A camera drone carries its flight controller on an open deck. This part shields it from sun, rain and knocks. Datum: the deck's top face, at the controller's centre; x right, y forward, sizes in mm.

- The controller is 64 (x) x 42 (y) x 19 high. Its wiring rises through a deck slot 46 x 16, centred at (0, -38), and bends in at 15 high.
- Three antenna leads, 2.5 thick, come in along the deck from 90, 210 and 330 degrees.
- Tapped M3 posts stand under the deck at (±74, 0), with clear holes above them.
- Mast feet, 28 (x) x 10 (y), stand at (±65, -41) and (0, 83); keep clear of them.
- It goes on after the wiring is plugged in, and comes off from above.
- It carries no load but wind and handling. Keep it light.
- 50 a year.

Fifty a year is too few for a mould, so the cover is printed, in ASA because it stands in the sun. It is a six-sided shell, 112.6 mm across flats. Three leads arriving 120 degrees apart then each meet the middle of a flat side, where a notch 6 wide and 5 high lets them in at deck level. The sides also reach past the wiring slot and stay clear of the mast feet.

The walls are 1 mm thick, since nothing rests on them. Inside, the roof rises from 24 mm at the walls to 31 mm, and to 34 mm under a low six-sided boss. That leaves room for plugs and bends over the 19 mm controller.

Two ears, 4 mm thick, reach out to the posts at ±74 and are screwed from above. It prints standing on its rim, with supports under the roof, where their marks don't show.

CAD program (CadQuery, mm):

```python
"""Cover."""

import math
import cadquery as cq

M3_CLEAR = 3.4


def quartered(*points):
    """Each point in all four quadrants."""
    return sorted({(sx * x, sy * y) for x, y in points for sx in (1, -1) for sy in (1, -1)})


COVER_HOLES = quartered((74, 0))
COVER_R, COVER_WALL, COVER_EAVE, COVER_RIDGE, COVER_BOSS = 65, 1, 25, (30, 32), (27, 35)
COVER_EAR = (10, 4)


def hood(wall):
    inset = wall / math.cos(math.radians(30))
    return (
        cq.Workplane("XY")
        .polygon(6, 2 * (COVER_R - inset))
        .workplane(offset=COVER_EAVE - wall)
        .polygon(6, 2 * (COVER_R - inset))
        .workplane(offset=COVER_RIDGE[1] - COVER_EAVE)
        .polygon(6, 2 * COVER_RIDGE[0])
        .loft(ruled=True)
    )


boss = (
    cq.Workplane("XY", origin=(0, 0, COVER_RIDGE[1]))
    .polygon(6, 2 * COVER_BOSS[0])
    .extrude(COVER_BOSS[1] - COVER_RIDGE[1])
)
boss_hollow = (
    cq.Workplane("XY", origin=(0, 0, COVER_RIDGE[1] - COVER_WALL))
    .polygon(6, 2 * (COVER_BOSS[0] - 2))
    .extrude(COVER_BOSS[1] - COVER_RIDGE[1])
)

# ears, screwed from above into two of the deck's posts
ears = (
    cq.Workplane("XY")
    .slot2D(math.dist(*COVER_HOLES) + COVER_EAR[0], COVER_EAR[0])
    .pushPoints(COVER_HOLES)
    .circle(M3_CLEAR / 2)
    .extrude(COVER_EAR[1])
    .cut(cq.Workplane("XY").polygon(6, 2 * (COVER_R - COVER_WALL / 2)).extrude(COVER_EAR[1]))
)

# ways for the antenna leads
ways = (
    cq.Workplane("XY")
    .polarArray(COVER_R * math.cos(math.radians(30)), 90, 360, 3)
    .rect(8, 6)
    .extrude(5)
)

result = (
    hood(0)
    .cut(hood(COVER_WALL))
    .union(boss)
    .cut(boss_hollow)
    .union(ears)
    .cut(ways)
)
```
